- The body of a small toy figure that children put together. Datum: middle of the waist, z up.
- Legs: two studs at x = ±4 mm, 4.86 mm across and 1.7 mm high.
- Head: rests at z = 12.8 mm. Its socket is 4.8 mm across its gripping faces and 5.2 mm deep.
- Arms: each has a pin of 2.86 mm that reaches from x = ±7.8 inward to ±4.8 mm, at z = 9.4 mm, with a 3.3 mm collar down to ±7.0 mm. The arms should turn and stay where they are put.
- Pushed together by hand with up to 35 N.
- Indoor play, with drops from a desk.
- 10,000 a year.

The shape follows the joints. The waist is 15.6 mm wide and the shoulders 12.8 mm, and this taper leaves the arms' collars just clear of the flanks at z = 9.4 mm.

It is moulded in ABS. A solid block this size would sink, so it is hollow from below, with walls of about 1.6 mm. The mouth of the hollow is a slot of 12.8 x 4.8 mm, 2 mm deep, that grips both leg studs.

The neck is a stud 4.86 mm across and 5 mm tall, so the head can turn on it without coming off. A 2.8 mm bore keeps its wall thin.

The shoulder holes are 2.8 mm across two opposite lands, 0.06 mm under the arms' pins. That friction lets an arm hold its pose, but it is also all that keeps it on, so a hard pull will take it off. A slide at each side forms these holes. Full round holes would grip too hard: a solid pin, 0.06 mm over a full round hole in a 1.6 mm wall, presses with about 21 MPa on 14 mm², and at a friction of 0.3 that takes about 90 N to push in, against the 35 N allowed. So each hole is 2.96 mm, clear of the pin, except at the lands, which are 0.5 mm wide and lie above and below the pin. There the pin and the wall give by the 0.06 mm under about 30 N on each land, so the push is 2 x 0.3 x 30 N, about 18 N, and the arm still holds its pose. The shoulders are rounded by 0.5 mm.

The model, in CadQuery:

```python
"""Pilot torso."""

import cadquery as cq

PITCH = 8
GAP = 0.2  # each piece is this much under the grid
BORE = 4.8  # pin hole and stud socket of the 8 mm brick system
GRIP = 0.06  # studs, pegs and shafts are this much over their seats, along lines where a wall can give
EASE = 0.1  # play beside those lines
DRAFT = 1
STUD_D = BORE + GRIP
WALL = 1.5
SOCKET_H = 2
ROD_T = PITCH - GAP
PEG_BORE = 2.8
LEGS_W = 15.6
TORSO_H, SHOULDER_W, NECK_H = 12.8, 12.8, 5
SHOULDER_X = 7.8
SHOULDER_Z = 9.4
SHOULDER_PIN = 2.8
SHOULDER_LAND = 0.5  # width of the two lands that grip an arm's pin


def oblong(width, length, z, radius=0.3):
    sketch = cq.Sketch().rect(width, length).vertices().fillet(radius)
    return sketch.moved(cq.Location((0, 0, z)))


def torso_room():
    """The hollow above the torso's socket."""
    return (
        cq.Workplane("XY")
        .placeSketch(
            oblong(PITCH + BORE - 0.6, BORE - 0.2, SOCKET_H, 0.6),
            oblong(SHOULDER_W - 2 * WALL, BORE - 0.6, TORSO_H - WALL, 0.6),
        )
        .loft()
    )


def shoulder_bore():
    """The bore for both arms' pins, from flank to flank."""
    plane = cq.Workplane("YZ", origin=(0, 0, SHOULDER_Z))
    bore = plane.circle((SHOULDER_PIN + GRIP + EASE) / 2).extrude(SHOULDER_X, both=True)
    # the lands lie above and below the pin
    lands = plane.rect(SHOULDER_LAND, PITCH).extrude(SHOULDER_X, both=True)
    pin = plane.circle(SHOULDER_PIN / 2).extrude(SHOULDER_X, both=True)
    return bore.cut(lands).union(pin)


body = (
    cq.Workplane("XY")
    .placeSketch(
        oblong(LEGS_W, ROD_T, 0, 0.6),
        oblong(SHOULDER_W, ROD_T - 0.4, TORSO_H, 0.6),
    )
    .loft()
    .edges(">Z")
    .fillet(0.5)
)
socket = cq.Workplane("XY").placeSketch(oblong(PITCH + BORE, BORE, 0)).extrude(SOCKET_H)
neck = (
    cq.Workplane("XY", origin=(0, 0, TORSO_H))
    .circle(STUD_D / 2)
    .extrude(NECK_H)
    .edges(">Z")
    .chamfer(0.3)
)
peg_bore = (
    cq.Workplane("XY", origin=(0, 0, TORSO_H + NECK_H))
    .circle(PEG_BORE / 2)
    .extrude(-NECK_H, taper=DRAFT)
)

result = (
    body.cut(socket)
    .cut(torso_room())
    .union(neck)
    .cut(peg_bore)
    .cut(shoulder_bore())
)
```
